- Purpose: a free-running wheel under a pool-cleaning robot; each robot has four, so 120,000 a year.
- Axle: fixed stainless rod, 4 mm across, with its centre 19 mm above the pool floor, or 20 mm at two of the four wheels.
- Wheel well: 14.2 mm wide at the axle, 44 mm long, with its roof at least 21 mm above the axle.
- Axle keeper: a plate screwed on under the well, from 2 to 4.4 mm below the axle's centre. The wheel stands through its opening, which is 40 mm long and 14 mm wide.
- Tyre: soft, 38 mm outside and 11 mm wide, with a relaxed bore of 32.3 mm. Inside it has a central groove 0.8 mm deep, 2.4 mm wide at the bottom and 4.4 mm at its mouth.
- Load: up to 45 N when the robot is set down full of water; a few newtons in use.
- Speed: about 0.2 m/s.
- Runs in chlorinated water with fine grit, without grease.

Acetal slides on wet stainless steel without grease and takes up little water, so the bore keeps its size. At this quantity the wheel is injection moulded.

The hub is 13.2 mm long and leaves about 0.5 mm to each side of the well. Its underside dips into the keeper's opening, where 0.4 mm is left to each side. The bore is 4.3 mm, with 0.3 mm of play for water to flush. Only its middle 4 mm is straight; from there it opens toward both ends, so that core pins can draw from each half of the mould. At 45 N the straight part sees 45/(4 x 4) = 2.8 MPa.

The rim is 33 mm across, which stretches the tyre by 0.7 mm. A 0.8 mm ridge keys into the tyre's groove, and the mould parts on that ridge, under the tyre. A 2.2 mm web and six 1.6 mm spokes join hub and rim without thick sections.

The model, in CadQuery:

```python
"""Support wheel, drawn about z, which is the axle's line; the origin is in the wheel's middle, not on the pool floor."""

import math
import cadquery as cq

LEAST_DRAFT = 0.7
WHEEL_W = 11
RIM_D = 33
TYRE_KEY = 0.8
AXLE_D = 4
WELL_W = 14


def tan(degrees):
    return math.tan(math.radians(degrees))


def rim_section(r):
    """Half of the rim's face, from its edge to the ridge that keys the tyre."""
    return [(r - 0.1, WHEEL_W / 2), (r, 2.2), (r + TYRE_KEY, 1.2), (r + TYRE_KEY + 0.03, 0)]


hub = WELL_W - 0.8
bore = AXLE_D + 0.3
seat = 4

r, w, h, b = RIM_D / 2, WHEEL_W / 2, hub / 2, bore / 2
half = [(b, seat / 2), (b + (h - seat / 2) * tan(LEAST_DRAFT), h - 0.4), (b + 0.5, h), (b + 2.1, h), (b + 2.3, 1.1), (r - 2, 1.1), (r - 1.8, w), *rim_section(r)]

body = (
    cq.Workplane("XZ")
    .polyline(half + [(x, -z) for x, z in half[-2::-1]])
    .close()
    .revolve(360, (0, 0, 0), (0, 1, 0))
)
# the web's corners with the hub and the rim
body = body.edges("%CIRCLE").filter(lambda e: abs(abs(e.Center().z) - 1.1) < 1e-3).fillet(0.6)
# the rim's outer edges
body = (
    body.edges("%CIRCLE")
    .filter(lambda e: abs(abs(e.Center().z) - w) < 1e-3 and abs(e.radius() - (r - 0.1)) < 1e-3)
    .fillet(0.4)
)

# spokes, drawn to both sides with draft
spoke = (
    cq.Workplane("XY")
    .moveTo((b + 1.5 + r - 1.2) / 2, 0)
    .rect(r - 1.2 - (b + 1.5), 1.6)
    .extrude(w - 1, taper=LEAST_DRAFT)
    .mirror("XY", union=True)
)
for k in range(6):
    body = body.union(spoke.rotate((0, 0, 0), (0, 0, 1), 60 * k))

result = body
```
